A mobile robot looks backward with a small laser scanner of 130 g. It needs a support that reaches from the chassis bulkhead, over the battery, to the scanner. Heights are from the battery's top, distances from the bulkhead's rear face.

- The bulkhead is 5 mm mild steel, and its edge is 13 high there. Its opening for the battery is 177 wide and reaches 2 high, so only a strip 11 high crosses over the battery.
- The battery slides out rearward underneath; keep at least 4 clear.
- A cross shaft of the lift passes overhead, its underside 20.5 high, as far back as 65.
- The scanner's flat back stands at 103. Its two M3 screws are 20 apart, 25 high; its base is 18 high, 40 wide and 40 deep.
- A technician may lean on it with 50 N; it must not touch the battery.
- The scanner's aim must not shift in service.
- 150 a year.

Between battery and shaft there is a slot of 20.5 mm, so the arm runs through it as a flat strip and turns up behind the shaft. One bend in a sheet gives that shape. I cut it by laser from 4 mm S235 and weld its end to the bulkhead's face, since a welded foot can't shift the scanner's aim as a loose screw would.

The strip lies from 6 to 10 mm high, below the bulkhead's edge, which leaves room for the weld. It clears the battery by 6 and the shaft by 10.5. At 38 wide it backs almost the whole scanner.

Leaning with 50 N on the scanner's far edge, 143 out, bends the root by 7.2 N m: about 71 MPa, and a sag of 0.7 mm at the arm's end. The bulkhead's strip over the battery, 11 x 5 and 70 long on either side of the arm, twists by 0.6 degrees at 53 MPa, which adds 1.0 mm. That leaves 4.3 mm above the battery. The upright ends 33 high, 8 above the screws, and its 4 mm take eight turns of M3, so no nuts are needed. It is powder coated with the chassis.

The part in build123d (millimetres):

```python
"""Rear scanner arm. Welded to the bulkhead's strip over the battery.

Y runs rearward from the wheels' axle and Z up from the floor: the bulkhead's rear face is y = 155, the battery's top z = 130.
"""

from build123d import *

SIDES = (-1, 1)  # right, left
HIGH = (Align.CENTER, Align.CENTER, Align.MAX)


def paired(spots):
    """These places and their mirror images."""
    return [(side * x, y) for side in SIDES for x, y in spots]


def about(at, spots):
    return [(at[0] + x, at[1] + y) for x, y in spots]


def bore(d, depth):
    """A plain hole, down from each current location."""
    Cylinder(d / 2, depth, align=HIGH, mode=Mode.SUBTRACT)


def figure(points, grow=0):
    """A polygon, grown or shrunk all round."""
    corners = [Vector(*p) for p in points]
    if sum(a.cross(b).Z for a, b in zip(corners, corners[1:] + corners[:1])) < 0:
        corners.reverse()
    outward = [(b - a).normalized().cross(Vector(0, 0, 1)) for a, b in zip(corners, corners[1:] + corners[:1])]
    with BuildSketch() as shape:
        Polygon(*(p + (a + b) * (grow / (1 + a.dot(b))) for p, a, b in zip(corners, outward[-1:] + outward, outward)), align=None)
    return shape.sketch


def bent(line, t, inside=None):
    """The section of a sheet, t thick, whose middle follows this line; its bends have this inside radius, or else t."""
    inside = inside or t
    line = [Vector(*p) for p in line]
    ways = [(b - a).normalized() for a, b in zip(line, line[1:])]
    normals = [Vector(-w.Y, w.X) for w in ways]
    mitres = [normals[0], *((a + b) / (1 + a.dot(b)) for a, b in zip(normals, normals[1:])), normals[-1]]
    left, right = ([p + m * (s * t / 2) for p, m in zip(line, mitres)] for s in (1, -1))
    with BuildSketch() as section:
        add(figure([(p.X, p.Y) for p in left + right[::-1]]))
        for k in range(1, len(line) - 1):
            inner, outer = (left[k], right[k]) if ways[k - 1].cross(ways[k]).Z > 0 else (right[k], left[k])
            for corner, radius in ((inner, inside), (outer, inside + t)):
                fillet(section.vertices().sort_by_distance(corner)[0], radius)
    return section.sketch


FRAME_T = 5
BULKHEAD_Y = 150
SCANNER_W = 40
SCANNER_SCREWS = paired([(10, 133)])
ARM_W = 38
ARM_T = 4
REAR_SCANNER_Y, REAR_SCANNER_RISE, REAR_ARM_Z = 278, 22, 138  # it looks back over the deck, and lies under the folded lift and above the battery's way


def across(y):
    """The upright plane across the robot at y; it faces forward."""
    return Plane.XZ.offset(-y)


REAR_SCANNER_BACK, REAR_SCANNER_SCREWS = REAR_SCANNER_Y - SCANNER_W / 2, about((0, REAR_SCANNER_RISE), SCANNER_SCREWS)
REAR_ARM_LINE = [(BULKHEAD_Y + FRAME_T, REAR_ARM_Z), (REAR_SCANNER_BACK - ARM_T / 2, REAR_ARM_Z), (REAR_SCANNER_BACK - ARM_T / 2, REAR_SCANNER_SCREWS[0][1] + 8)]

with BuildPart() as arm:
    extrude(Plane.YZ * bent(REAR_ARM_LINE, ARM_T), ARM_W / 2, both=True)
    with Locations(across(REAR_SCANNER_BACK - ARM_T)), Locations(REAR_SCANNER_SCREWS):
        bore(3, ARM_T)

result = arm.part
```
